Two ropes pull against each other to roll a robot's forearm tube. Each winds on its own drum half; the same piece serves both, turned end for end.

- Tube: 11.96 mm diameter. The two halves share 14.6 mm of it, between its rear end and a ball bearing whose inner ring is up to 14.9 mm across.
- Rope: 0.8 mm braided polyethylene. It delivers 129 N rated and 190 N at most, and arrives near the plane where the halves meet. Its end is a knot of about 2 mm.
- The tube needs 0.87 N m and rolls through a full turn.
- One half is pinned to the tube. The other must be turned to tighten the loop and then locked, with a key from the side.
- The drum is put in through an 18 mm hole.
- Dry, unlubricated. 80 a year.

The rope's track is 14.4 mm in diameter. With the rope's centre at 7.6 mm it gives 129 N x 7.6 mm = 0.98 N m against 0.87. It leaves a 1.2 mm wall over the tube.

That wall is too thin for a thread: an M2 screw would have three turns. So a ridge 17 mm across and 4 mm wide stands beside the track. It gives the screws 2.5 mm of thread, is the rope's flange, and passes the 18 mm hole.

Three M2 holes go through the ridge a quarter turn apart. One takes a screw that pins the fixed half; all three take cup-point screws in the half that is turned tight. In the fourth quarter a 2.2 mm chamber holds the knot, and a 1 mm throat leads the rope into it from the track.

Next to the bearing the drum is 14 mm across, so it touches the inner ring alone. It is turned from 7075 bar, which keeps the threads strong, then drilled and tapped in a jig.

CAD program (OpenSCAD, mm):

```openscad
/* Roll drum. One half, for one rope, which passes through the throat to its knot in the chamber. The rear half is pinned to the tube, and holds this in its bearings.
The front half is turned on the tube to tighten the loop, and then locked; its three cup points hold twice the peak torque.
Drawn as the front half, with x forward along the tube's axis: the tube's rear end is at x = 29.4, and the bearing at x = 44. */

$fn = 96;
eps = 0.01;

BEARING_6801 = [12, 21, 5];
TUBE_START = 29.4;
REAR_BEARING_X = 44;

// the front half; the knot's chamber and throat
ROLL_DRUM_D = 14.4;
DRUM_RIDGE_D = 17;
DRUM_RIDGE_X = [39.6, 43.6];
DRUM_KNOT = [2.2, 1];

DRUM_SPLIT = (TUBE_START + REAR_BEARING_X) / 2;
DRUM_SCREW_X = (DRUM_RIDGE_X[0] + DRUM_RIDGE_X[1]) / 2;
DRUM_SCREWS = [0, 90, -90];  // angles about the tube's axis

bore = BEARING_6801[0] / 2;
track = ROLL_DRUM_D / 2;
ridge = DRUM_RIDGE_D / 2;
near = DRUM_RIDGE_X[0];
far = DRUM_RIDGE_X[1];

// Revolves corners [radius, along] about the x axis.
module turned(profile) {
    rotate([0, 90, 0])
        rotate_extrude()
            polygon(profile);
}

// A hole down along -z from the origin.
module plain(diameter, depth) {
    translate([0, 0, -depth])
        cylinder(d = diameter, h = depth + eps);
}

// A hole from the ridge toward the tube's axis.
module radial(angle, diameter) {
    rotate([angle, 0, 0])
        translate([DRUM_SCREW_X, 0, ridge])
            plain(diameter, ridge / 2);
}

module drum() {
    difference() {
        turned([
            [bore, DRUM_SPLIT], [track, DRUM_SPLIT],
            [track, near], [ridge, near],
            [ridge, far], [bore + 1, far],
            [bore + 1, REAR_BEARING_X], [bore, REAR_BEARING_X]
        ]);

        for (angle = DRUM_SCREWS)
            radial(angle, 2);

        // chamber
        radial(180, DRUM_KNOT[0]);

        // throat
        translate([far, 0, -track - 0.35])
            rotate([0, 90, 0])
                plain(DRUM_KNOT[1], far - near + eps);
    }
}

drum();
```
